- Turns a hand's squeeze into a short, strong push on a clamp's drive plate.
- Datum: its pivot, an 8 mm steel pin. Back means toward the palm.
- Fingers pull back with up to 350 N, centred 115 mm below the pin. Swing: 13°.
- The drive plate's face waits 10 mm behind the pin and 21.5 mm below it, and must be pushed there.
- A bar, 19 mm high and 6 mm thick, passes from front to back with its middle 45.5 mm below the pin. It must stay clear through the whole swing.
- A release lever, 10 mm wide, hangs 3 to 26 mm behind the pin, from about 65 mm below it. The trigger must pass round it. The lever's hub is 20 mm wide, 17 to 26 mm behind the pin and 60 to 68 mm below it, and the trigger must stay clear of that through the whole swing.
- Room: a slot just under 10 mm wide round the pin, down to about 19 mm below it; further down, a hollow 20.8 mm wide, through which it is fitted from below.
- Damp workshop, 20,000 a year.

At 350 N the nose pushes with 350 × 115 / 21.5 = 1,870 N, so the short end matters most. The piece is moulded in PA6-GF30, which takes the finger shape, the eye and the nose in one shot.

It is 20 mm wide below and narrows through rounded shoulders to a 9.5 mm neck that fits the slot. The eye is 8.3 mm, with a rounded head about 5 mm thick round it. The nose is curved, so it rolls and slides on the plate as the trigger swings. The back has only 0.6° of draft, to let the nose bear across its width.

An 8 mm wide window lets the bar through and is taller behind, where the swing needs it. Below, an 11.5 mm channel leaves two cheeks of about 4 mm that pass either side of the release lever. Window and channel open to the back, so one side core forms both. The front is well rounded for the fingers.

CAD program (FreeCAD, mm):

```python
"""Trigger. Its back has little draft, so that the nose bears on the drive plate across its width.
x runs to the back, y up and z across. The origin lies on the bar's middle, 32 mm in front of the pin and 45.5 mm below it."""

import math

import FreeCAD as App
import Part
from FreeCAD import Vector

EDGE = 1.2
DRAFT = 1
CORE_DRAFT = 0.6
WALL = 3.5
PLAY = 0.2
BOX_W = 32
TRIGGER_W = 20
TRIGGER_SWING = 13
PAD_Y = 79.5
BOX_BOTTOM = -24
RIM = 3
ABOVE, BELOW, BEHIND = 25, -150, 110  # open curves run out here, clear of grip and levers
NOSE_X = 42
HOLLOW_R = 8.5
FRONT_X = 11.3
FLOOR_Y = BOX_BOTTOM + RIM
NECK_ROOM = [(FRONT_X + 0.5, 27, 1), (15.9, 27.5, 1), (20.3, 59), (34.3, 59), (42, 48, 5), (43.2, 31.3, 2), (47.9, 29.7, 1)]
HOLLOW = [(FRONT_X - 1.5, BELOW), *NECK_ROOM, (48.4, -12.5), (67, -12.5), (67.5, -57.5, 23), (76.5, -88, 77), (77.5, BELOW)]
TRIGGER = [(46, -53, 2, -206), (8.5, -129, 7), (-5, -141, 3), (-12, -134, 2), (-12, FLOOR_Y, 2)]
TRIGGER_FRONT, TRIGGER_R = [(-6, BELOW - 20), (-6, BELOW, 20, 163), (22.5, -38.5, 15), (-10, ABOVE)], 8.5
TRIGGER_PIN = (32, 45.5)
TRIGGER_PIN_D = 8
EYE_R = 9.2
NOSE_R = 18
CHANNEL_W, FORK_W, NECK_W = 11.5, 8, 9.5
SHOULDER_ROOM = App.Placement(Vector(0, 1.2, 0), App.Rotation(Vector(0, 0, 1), 3.2))
SHOULDER = [(2 * BELOW, BOX_W / 2, 0), (18.3, BOX_W / 2, 0), (25.8, NECK_W / 2, 5), (PAD_Y, NECK_W / 2 - 0.6, 0)]  # (y, z)
TRIGGER_HEAD = [(FRONT_X, FLOOR_Y, 1), (12.7, 18, 20), (16.5, 26, 10), (24.7, 54.7, EYE_R), (42.2, 54.7, EYE_R), (39.3, 29.5, 4),
                (NOSE_X, 26.3, 1, NOSE_R), (39.2, 15.9, 5), (28.2, -16.3, 7), (41, -34.5, 10)]
TRIGGER_CHANNEL = [(-2, BELOW - 20), (-2, BELOW, 20, 159), (26.5, -38.5, 19), (20, -26), (34, -21.5),
                   (BEHIND, FLOOR_Y + 1), (BEHIND, BELOW)]
TRIGGER_FORK = [(24, -32), (16, -18, 3), (16, -10.5, 1), (5, -10.3), (5, 14), (16, 14.2, 1), (16.5, 19, 1),
                (BEHIND, 20), (BEHIND, -33)]
NECK_POCKET = [(17.3, 22, 1), (22, 27, 5), (24.9, 43.2, 0.6, -7.5), (37.8, 40.3, 0.7), (35, 28, 5), (38.3, 22.3, 1.5)]
RUN_OUT = [(BEHIND, ABOVE), (BEHIND, BELOW)]


def outline(corners):
    """The lines and arcs of an outline with rounded corners.
    Each is a list of its start, the inward normals at its start and end, and its bow: the radius, negative if hollow."""
    corners = [(*corner, 0, 0)[:4] for corner in corners]
    # The corners are listed clockwise
    sides = []
    for (x, y, _, bow), (next_x, next_y, _, _) in zip(corners, corners[1:] + corners[:1]):
        start, end = Vector(x, y, 0), Vector(next_x, next_y, 0)
        half = (end - start) * 0.5
        inward = Vector(half.y, -half.x, 0).normalize()
        if bow:
            centre = start + half + inward * math.copysign(math.sqrt(bow**2 - half.Length**2), bow)
            sides.append([start, (centre - start) * (1 / bow), (centre - end) * (1 / bow), bow])
        else:
            sides.append([start, inward, inward, 0])

    rounded = []
    for i, (_, _, radius, _) in enumerate(corners):
        before, after = sides[i - 1], sides[i]
        if radius:
            corner, first, last = after[0], before[2], after[1]
            turn = math.copysign(radius, last.cross(first).z)
            if before[3] or after[3]:
                # A line meets an arc
                start, normal, _, bow = before if before[3] else after
                flat = last if before[3] else first
                centre = start + normal * bow
                along = Vector(flat.y, -flat.x, 0)
                offset = corner + flat * turn - centre
                ahead = offset.dot(along)
                root = math.sqrt(ahead**2 - offset.dot(offset) + (bow - turn) ** 2)
                middle = centre + offset + along * min(root - ahead, -root - ahead, key=abs)
                curved = (centre - middle) * (1 / (bow - turn))
                first, last = (curved, flat) if before[3] else (flat, curved)
            else:
                middle = corner + (first + last) * (turn / (1 + first.dot(last)))
            before[2] = first
            after[0], after[1] = middle - last * turn, last
            rounded.append([middle - first * turn, first, last, turn])
        rounded.append(after)
    return rounded


def ring(sides, inset=0, z=0):
    """The edges of an outline, moved inwards by `inset` and up to z."""
    up = Vector(0, 0, z)
    points = []
    for before, after in zip(sides[-1:] + sides[:-1], sides):
        first, last = before[2], after[1]
        points.append(after[0] + (first + last) * (inset / (1 + first.dot(last))) + up)
    edges = []
    for (start, first, last, bow), a, b in zip(sides, points, points[1:] + points[:1]):
        if bow:
            middle = start + first * bow - (first + last).normalize() * (bow - inset) + up
            edges.append(Part.Arc(a, middle, b).toShape())
        else:
            edges.append(Part.LineSegment(a, b).toShape())
    return edges


def drafted(corners, height, taper=DRAFT, z=0):
    """The outline raised from z, narrowing upwards."""
    sides = outline(corners)
    low = ring(sides, 0, z)
    high = ring(sides, height * math.tan(math.radians(taper)), z + height)
    faces = [Part.Face(Part.Wire(low)), Part.Face(Part.Wire(high))]
    for (start, first, last, bow), below, above in zip(sides, low, high):
        a, b = [below.valueAt(p) for p in (below.FirstParameter, below.LastParameter)]
        c, d = [above.valueAt(p) for p in (above.FirstParameter, above.LastParameter)]
        if bow:
            angle = math.degrees(first.getAngle(last))
            slant = Part.LineSegment(a, c).toShape()
            faces.append(slant.revolve(start + first * bow, Vector(0, 0, -bow), angle))
        else:
            faces.append(Part.Face(Part.makePolygon([a, b, d, c, a])))
    return Part.Solid(Part.Shell(faces))


def both_sides(half):
    """The shape and its mirror image across z = 0."""
    return half.fuse(half.mirror(Vector(0, 0, 0), Vector(0, 0, 1)))


def slab(corners, width, edge=0, near=None, lean=(0, 0), taper=DRAFT, within=None):
    """The outline drafted both ways from the parting plane. The smooth run of its rim `near` a corner is rounded.
    `lean` tilts the sides about x and y, as draft for a side core. `within` trims the slab before its rim is rounded."""
    spare = 2 * any(lean)
    height = width / 2 + spare
    half = drafted(corners, height, taper)
    if within:
        half = half.common(within)
    if edge:
        corner = Vector(near[0], near[1], height)
        run = min(half.Edges, key=lambda e: (e.CenterOfMass - corner).Length)
        half = half.makeFillet(edge, [run])
    if spare:
        half = (
            half.translated(Vector(0, 0, -spare))
            .rotated(Vector(0, 0, 0), Vector(1, 0, 0), lean[0])
            .rotated(Vector(0, 0, 0), Vector(0, 1, 0), lean[1])
            .common(Part.makeBox(-4 * BELOW, -4 * BELOW, 2 * width, Vector(2 * BELOW, 2 * BELOW, 0)))
        )
    return both_sides(half)


def shoulders(play=0):
    """The trigger narrows to its neck."""
    corners = SHOULDER + [(y, -z, r) for y, z, r in reversed(SHOULDER)]
    face = Part.Face(Part.Wire(ring(outline(corners), -play)))
    solid = face.extrude(Vector(0, 0, 2 * BEHIND))
    # Drawn in x and y, stood up in y and z
    solid.Placement = App.Placement(Vector(-BEHIND, 0, 0), App.Rotation(Vector(1, 1, 1), 120))
    return solid


shoulder_room = shoulders(PLAY)
shoulder_room.Placement = SHOULDER_ROOM.multiply(shoulder_room.Placement)
grip_core = slab(HOLLOW, TRIGGER_W + 4 * PLAY, HOLLOW_R, HOLLOW[-2], (-CORE_DRAFT, 0)).common(shoulder_room)

# The channel that passes round the release lever, and the fork for the bar
trigger_core = slab(TRIGGER_CHANNEL, CHANNEL_W, 4, TRIGGER_CHANNEL[2], (0, -CORE_DRAFT)).fuse(
    slab(TRIGGER_FORK, FORK_W, lean=(0, -CORE_DRAFT))
)

# A drafted pocket in each side of the neck
neck_pockets = both_sides(drafted(NECK_POCKET, (TRIGGER_W - WALL) / 2, z=-TRIGGER_W / 2))

# The pin hole, drafted from each side to the middle
pin_hole_r = (TRIGGER_PIN_D + 1.5 * PLAY) / 2
pin_hole = both_sides(
    Part.makeCone(
        pin_hole_r,
        pin_hole_r - NECK_W / 2 * math.tan(math.radians(CORE_DRAFT)),
        NECK_W / 2,
        Vector(*TRIGGER_PIN, -NECK_W / 2),
    )
)

rounding = Part.makeBox(60, -BELOW, 2 * TRIGGER_W, Vector(-20, BELOW, -TRIGGER_W)).cut(
    slab(TRIGGER_FRONT + RUN_OUT, TRIGGER_W, TRIGGER_R, TRIGGER_FRONT[2])
)

trigger = slab(TRIGGER + TRIGGER_HEAD, TRIGGER_W, EDGE, TRIGGER[1], taper=CORE_DRAFT, within=shoulders()).cut(rounding)
# Channel, neck, eye, and the faces that bed in the grip at full stroke
trigger = (
    trigger.cut(trigger_core)
    .cut(neck_pockets)
    .cut(pin_hole)
    .common(grip_core.rotated(Vector(*TRIGGER_PIN, 0), Vector(0, 0, 1), -TRIGGER_SWING))
    .removeSplitter()
)

result = trigger
Part.show(result)
```
